- Swings by thumb to move a block plane's toe plate, then is clamped flat under the front knob.
- Datum: its pivot axis, on a flat pad. The pivot is a riveted pin with a 2.4 mm tenon.
- The knob's 6 mm stem stands 13.5 mm in front of the pivot and must be driven 1.9 mm each way along the plane's centreline, and be stopped at both ends.
- The knob clamps with an 11 mm neck, 3 mm high. Above that it widens to 22 mm, and the thumb has to reach past it.
- Stay within 25 mm of the centreline at full swing.
- Thumb force up to 50 N. If the plate is jammed, the stem and pivot see about 300 N.
- Damp workshop, sweaty hands.
- 20,000 a year.

The lever has to turn a swing into a short straight push and still lie flat under a clamp, so I make it from one 1.5 mm sheet with an eccentric slot. The slot's distance from the pivot changes from 15.4 to 11.6 mm over 78° of swing, which gives the 3.8 mm, and its ends are the stops.

The slot is 6.4 mm wide for the 6 mm stem. The web round it is 3.2 mm, over twice the sheet's thickness, so it pierces cleanly, and the 11 mm neck bears on it on both sides. The tab reaches 31 mm from the pivot, clear of the knob's rim, and its end is bent up 30° for the thumb, with an inner radius of two thicknesses.

At this volume a progressive die pays. C45 is hardened to a spring temper against the wedging load, then nickel plated.

CAD program (FreeCAD, mm):

```python
"""Mouth lever."""

from math import cos, radians, sin
import FreeCAD as App
import Part
from FreeCAD import Vector

STROKE = 3.8
KNOB_X = 24
LEVER_T, PIN_X, EYE_R, ARM_W, TAB_L = 1.5, 10.5, 4, 5.5, 31.5
LOOP_WEB, ARC_SLOT_W, MOUTH_SWING = 3.2, 6.4, 39
MOUTH_BENDS = [(24, 30, 3, 0.43)]  # start, angle, inner radius, k
TENON_D = 2.4

t = LEVER_T
Z = Vector(0, 0, 1)


def allowance(bend, t):
    _, angle, r, k = bend
    return radians(abs(angle)) * (r + k * t)


def slot_arc(path, width):
    """A round-ended slot along an arc, as thick as the lever's sheet."""
    h = width / 2
    a, b = path.FirstParameter, path.LastParameter
    first, middle, last = [path.value(p) for p in (a, (a + b) / 2, b)]
    u0, u1, u2 = [(p - path.Center).normalize() * h for p in (first, middle, last)]
    arcs = [
        Part.Arc(first + u0, middle + u1, last + u2),
        Part.Arc(last + u2, last + Z.cross(u2), last - u2),
        Part.Arc(last - u2, middle - u1, first - u0),
        Part.Arc(first - u0, first - Z.cross(u0), first + u0),
    ]
    return Part.Face(Part.Wire([arc.toShape() for arc in arcs])).extrude(Z * t)


def arm():
    """From the pin to the round end of the tab."""
    h = ARM_W / 2
    right, left = Vector(TAB_L - h, -h, 0), Vector(TAB_L - h, h, 0)
    sides = Part.makePolygon([left, Vector(0, h, 0), Vector(0, -h, 0), right])
    end = Part.Arc(right, Vector(TAB_L, 0, 0), left).toShape()
    return Part.Face(Part.Wire([sides, end])).extrude(Z * t)


def mouth_lever_blank():
    """About its pin. The slot's distance from the pin changes by the plate's stroke."""
    reach = KNOB_X - PIN_X
    points = []
    for k in (-1, 0, 1):
        radius, angle = reach - k * STROKE / 2, radians(k * MOUTH_SWING)
        points.append(Vector(radius * cos(angle), radius * sin(angle), 0))
    path = Part.ArcOfCircle(*points)

    outline = slot_arc(path, ARC_SLOT_W + 2 * LOOP_WEB)
    outline = outline.fuse([Part.makeCylinder(EYE_R, t), arm()]).removeSplitter()
    corners = [
        e
        for e in outline.Edges
        if e.BoundBox.ZLength > t / 2
        and reach + ARM_W / 2 < e.CenterOfMass.x < TAB_L - ARM_W
        and abs(e.CenterOfMass.y) < ARM_W
    ]
    outline = outline.makeFillet(3, corners)

    top = max(outline.Faces, key=lambda f: f.CenterOfMass.z)
    # out and in again rounds the notches beside the eye
    top = top.makeOffset2D(1.4).makeOffset2D(-1.4)
    return (
        top.extrude(Z * -t)
        .cut(slot_arc(path, ARC_SLOT_W))
        .cut(Part.makeCylinder(TENON_D / 2 + 0.05, t))
    )


blank = mouth_lever_blank()
bend = MOUTH_BENDS[0]
start, angle, r, _ = bend
x = start + allowance(bend, t)

lever = blank.common(Part.makeBox(start + 50, 100, t, Vector(-50, -50, 0)))

axis = Vector(start, 0, t + r)
section = Part.makePolygon(
    [
        Vector(start, -ARM_W / 2, 0),
        Vector(start, ARM_W / 2, 0),
        Vector(start, ARM_W / 2, t),
        Vector(start, -ARM_W / 2, t),
        Vector(start, -ARM_W / 2, 0),
    ]
)
elbow = Part.Face(section).revolve(axis, Vector(0, -1, 0), angle)
tab = (
    blank.common(Part.makeBox(50, 100, t, Vector(x, -50, 0)))
    .translated(Vector(start - x, 0, 0))
    .rotated(axis, Vector(0, -1, 0), angle)
)

result = lever.fuse([elbow, tab]).removeSplitter()
Part.show(result)
```
